- Two a year: the underside of a drone's wing, 1,370 mm long between its end caps.
- Datum: the wing's foremost line and its underside, which is flat.
- The upper skin comes down round the front and meets this one 7 mm above the underside.
- Ribs stand on it from the front to 190 mm, their lower edges 3 mm above the underside. A balsa wedge follows to 207 mm. All are glued to it.
- Six round towers, 13 mm across, belong to three of the ribs. They reach down to the underside, where the wing is screwed to the frame. They stand 100.5 and 129.5 mm from the front, in the middle and 370 mm to each side.
- The screws' clamping force must not crush the skin.
- Light air load, dry weather.

The ribs ask for a skin 3 mm thick, so I use 3 mm foam sheet, cut by laser with its holes and formed hot along one edge only.

From 207 mm forward it is flat. At the front it turns up through 90° on a 6 mm outer radius and ends in a 1 mm upright edge at the 7 mm seam. This puts the glue line on the upright face of the nose, where both edges meet square. The blank is about 210 mm wide.

Six holes of 13.4 mm let the towers through with 0.2 mm all round. The towers then stand on the frame themselves and the foam carries none of the screws' force. Glue to ribs and wedge makes the skin the lower side of a closed box, which resists twist.

The part in CadQuery (millimetres):

```python
"""Lower wing skin."""

import cadquery as cq

RAIL_Y = 370
ROTOR_X = 356
FRONT_CROSS_X = ROTOR_X
SIDES = (-1, 1)
PLAY = 0.2
POST_PITCH = 29
SPAN = 1380
WING_X = 241
WING_SKIN = 3
TIP = 5
NOSE_SEAM = (0, 7)
LOWER_END = 207
LOWER_NOSE = 6
PYLONS_Y = (-RAIL_Y, 0, RAIL_Y)
TOWERS_X = [FRONT_CROSS_X - WING_X + s * POST_PITCH / 2 for s in SIDES]
TOWER_D = 13

LOWER_HOLES = [(x, y) for x in TOWERS_X for y in PYLONS_Y]
SKIN_SPAN = SPAN - 2 * TIP

skin = (
    cq.Workplane("XZ")
    .moveTo(LOWER_END, 0)
    .lineTo(LOWER_NOSE, 0)
    .tangentArcPoint((0, LOWER_NOSE), relative=False)
    .lineTo(*NOSE_SEAM)
    .lineTo(WING_SKIN, NOSE_SEAM[1])
    .lineTo(WING_SKIN, LOWER_NOSE)
    .tangentArcPoint((LOWER_NOSE, WING_SKIN), relative=False)
    .lineTo(LOWER_END, WING_SKIN)
    .close()
    .extrude(SKIN_SPAN / 2, both=True)
)

holes = (
    cq.Workplane("XY")
    .workplane(offset=-1)
    .pushPoints(LOWER_HOLES)
    .circle((TOWER_D + 2 * PLAY) / 2)
    .extrude(WING_SKIN + 2)
)

result = skin.cut(holes)
```
